In an outer-rotor hub motor, this part holds the wound stator on a fixed shaft, so its weight is unsprung. Measured from the middle of the stator stack, the shaft's flange (75 mm across, with a 40 mm pilot and six M8 threads on a 58 mm circle) ends 13 mm outward, and the turning cover begins at 28 mm, but its four wheel stud heads, 20 mm across on a 100 mm circle, reach in to 24.5 mm; M8 button heads are 4.4 mm high. The steel stack has a 150 mm bore, is 40 mm long, and has a keyway 6 mm wide and 2.8 mm deep; its outside runs 0.8 mm from the magnets with up to 180 Nm, from frost to hot running. Yearly need: 400.

With only 0.8 mm of air gap, the 150 mm seat must run true to the 40 mm pilot bore. Both are turned in one chucking, from 6061-T6 bar, which keeps the weight down.

The shape is a cup. A 9 mm web lies on the shaft's flange and ends 22 mm from the middle; the screw heads then reach 26.4 mm, 1.6 mm short of the cover. The wheel stud heads pass 2.5 mm from the web, and 4 mm outside the screw heads. An 8 mm rim runs under the whole stack, and a shoulder 3 mm high stops it.

The stack is pressed on with 0.09 mm of interference. Aluminium shrinks more than steel, and every 10 K of cooling takes away about 0.017 mm, so a 6 x 6 x 32 mm key backs up the press. At 180 Nm it carries 2,400 N, about 26 MPa on its 3.5 mm deep seat.

Six 25 mm windows take 70 g out of the web. They are set between the screw holes, with 10 mm of metal left.

CAD program (CadQuery, mm):

```python
"""Stator carrier."""

import cadquery as cq

CLEAR = {3: 3.4, 4: 4.5, 5: 5.5, 6: 6.6, 8: 9, 10: 10.5, 12: 12.5}  # clearance holes by thread
LEAD_IN = 0.5
STATOR_PRESS = 0.09
KEY_PRESS = 0.03  # of the key in the carrier's keyway, P9
STATOR_BORE = 75
STACK_HALF = 20
CARRIER_SEAT, CARRIER_Z, CARRIER_FACE, WINDOW_CIRCLE, WINDOW_D = 40, 13, 22, 48, 25
CARRIER_CIRCLE = 29
CARRIER_SCREWS = 6
STATOR_KEY = (6, 6, 32)
STATOR_KEY_SUNK = 3.5

CARRIER_R = STATOR_BORE + STATOR_PRESS / 2
CARRIER_OUT = [(CARRIER_R - LEAD_IN, -STACK_HALF), (CARRIER_R, LEAD_IN - STACK_HALF), (CARRIER_R, STACK_HALF), (STATOR_BORE + 3, STACK_HALF), (STATOR_BORE + 3, CARRIER_FACE - 0.5), (STATOR_BORE + 2.5, CARRIER_FACE)]
CARRIER_IN = [(CARRIER_SEAT / 2, CARRIER_FACE), (CARRIER_SEAT / 2, CARRIER_Z + 0.5), (CARRIER_SEAT / 2 + 0.5, CARRIER_Z), (STATOR_BORE - 10, CARRIER_Z), (STATOR_BORE - 8, CARRIER_Z - 2), (STATOR_BORE - 8, -STACK_HALF)]


def keyway(wide, high, long):
    return (
        cq.Workplane("YZ", origin=(STATOR_KEY_SUNK - STATOR_BORE, 0, 0))
        .slot2D(long, wide - KEY_PRESS, 90)
        .extrude(-high)
    )


carrier = (
    cq.Workplane("XZ")
    .polyline([*CARRIER_OUT, *CARRIER_IN])
    .close()
    .revolve(360, (0, 0, 0), (0, 1, 0))
    .cut(keyway(*STATOR_KEY))
    .copyWorkplane(cq.Workplane("XY", origin=(0, 0, CARRIER_FACE)))
    .polarArray(WINDOW_CIRCLE, 30, 360, 6)
    .hole(WINDOW_D)
    .copyWorkplane(cq.Workplane("XY", origin=(0, 0, CARRIER_FACE)))
    .polarArray(CARRIER_CIRCLE, 0, 360, CARRIER_SCREWS)
    .hole(CLEAR[8])
)

result = carrier
```
